Below the drop-down door of a laboratory instrument, a strip of chassis and the lower halves of two hinges need covering.

Take x from the door's middle, y rearward from its face and z from the bench, in mm. The steel front plate stands at y 19 and has 3.4 mm holes at x ±55 and ±165, z 34, for screws from behind. Each hinge comes down from above into the space to be covered. It fills x 100 to 130.3 on either side, y 4 to 19, and reaches down to z 28.

The door's lower edge swings down to z 45.8 as it opens; the open door lies level at z 47. Feet end at z 16, the corner pillar at x -193, and the instrument's right side is at x 189. The front should be flush with the shut door.

It sees knocks and 70% ethanol, but no steady load. No screws may show. Tools must do without sliding cores. We need 600 a year.

A shallow tray, open to the rear, covers the strip and lets the screws come from behind. It is injection-moulded in ABS and painted. Everything in it faces one way, so the mould needs no sliding cores.

The front is about 375 x 27 mm and the tray is 19 mm deep, which brings its rim to the front plate. Walls are 2.5 mm thick with 0.6 degrees of draft. The top stays about 1 mm below the door's edge as it swings.

Four bosses, 6 mm across at the tip, reach back to the plate at x ±55 and ±165. They are cored to 2.4 mm for 2.9 mm tapping screws, which also avoids the worst thick spots. Their walls are still 1.8 to 2.1 mm thick, and a 2.5 mm face hides only about 1.5 mm, so faint sink marks may show through the paint. Before the mould is cut, the back of the face needs a groove round the foot of each boss, 0.8 mm deep and 1.5 mm wide.

The hinges pass through two notches in the top wall. Each is 32 mm wide and starts behind the face, so the front edge runs on unbroken. At the narrowest, 0.7 mm is free beside the moving leaf and 1 mm beside the bracket. The notches' sides lean by 3 degrees, so that the mould halves shut off there without rubbing.

The model, in CadQuery:

```python
"""Sill."""

from math import radians, tan
import cadquery as cq

RIGHT = 189
FLOOR = 16
SILL = 46
HOOD = 137                              # y at which the drafted outlines have their full size; the tray ends at FACE
WALL, DRAFT, CORNER = 2.5, 0.6, 3.5
SHUT_OFF = 3
BOSS, PILOT = 6, 2.4                    # for 2.9 tapping screws
FACE = 19
LEAF_X = 105
LEAF_W = 10
BRACKET_W = 20
BRACKET_X = LEAF_X + (LEAF_W + BRACKET_W) / 2 + 0.3

SILL_BOSSES = [(x, 34) for x in (-165, -55, 55, 165)]


def drafted(x0, x1, z0, z1, front, corner=CORNER):
    """A block that has its full size at y = HOOD and narrows forward to y = front."""
    outline = cq.Sketch().rect(x1 - x0, z1 - z0).vertices().fillet(corner)
    return (
        cq.Workplane("XZ", origin=((x0 + x1) / 2, HOOD, (z0 + z1) / 2))
        .placeSketch(outline)
        .extrude(HOOD - front, taper=DRAFT)
    )


def notch(x0, x1, z0, z1):
    """A gap in a moulding's rim, which widens from the back of its face rearward."""
    spread = (FACE - WALL) * tan(radians(SHUT_OFF))
    return (
        cq.Workplane("XY", origin=(0, 0, z0))
        .polyline([(x0, WALL), (x1, WALL), (x1 + spread, FACE), (x0 - spread, FACE)])
        .close()
        .extrude(z1 - z0)
    )


def cone(x, z, front_radius, rear_radius):
    """A cone from the back of the moulding's face to the front plate."""
    return cq.Workplane(obj=cq.Solid.makeCone(
        front_radius, rear_radius, FACE - WALL, cq.Vector(x, WALL, z), cq.Vector(0, 1, 0)
    ))


def hood(x0, x1, z0, z1, screws):
    """A front moulding: a shell that ends at the front plate, with screw bosses."""
    body = drafted(x0, x1, z0, z1, 0).faces("<Y").edges().chamfer(1.2)
    cavity = drafted(x0 + WALL, x1 - WALL, z0 + WALL, z1 - WALL, WALL, 2.6)
    body = body.cut(cavity.faces("<Y").edges().fillet(1))
    behind = (
        cq.Workplane("XZ", origin=((x0 + x1) / 2, HOOD + 1, (z0 + z1) / 2))
        .rect(x1 - x0 + 2, z1 - z0 + 2)
        .extrude(HOOD + 1 - FACE)
    )
    body = body.cut(behind)

    draft = (FACE - WALL) * tan(radians(DRAFT))
    for x, z in screws:
        body = body.union(cone(x, z, BOSS / 2 + draft, BOSS / 2))
        body = body.cut(cone(x, z, PILOT / 2 - draft, PILOT / 2))
    return body


SILL_BOX = (-RIGHT, RIGHT, FLOOR, SILL)
HINGE_ROOM_X, HINGE_ROOM_W = BRACKET_X - LEAF_W / 2, BRACKET_W + LEAF_W + 2
SILL_NOTCHES = [(x - HINGE_ROOM_W / 2, x + HINGE_ROOM_W / 2, SILL - 6, SILL) for x in (-HINGE_ROOM_X, HINGE_ROOM_X)]

sill = hood(*SILL_BOX, SILL_BOSSES)
for box in SILL_NOTCHES:
    sill = sill.cut(notch(*box))        # room for the hinges

result = sill
```
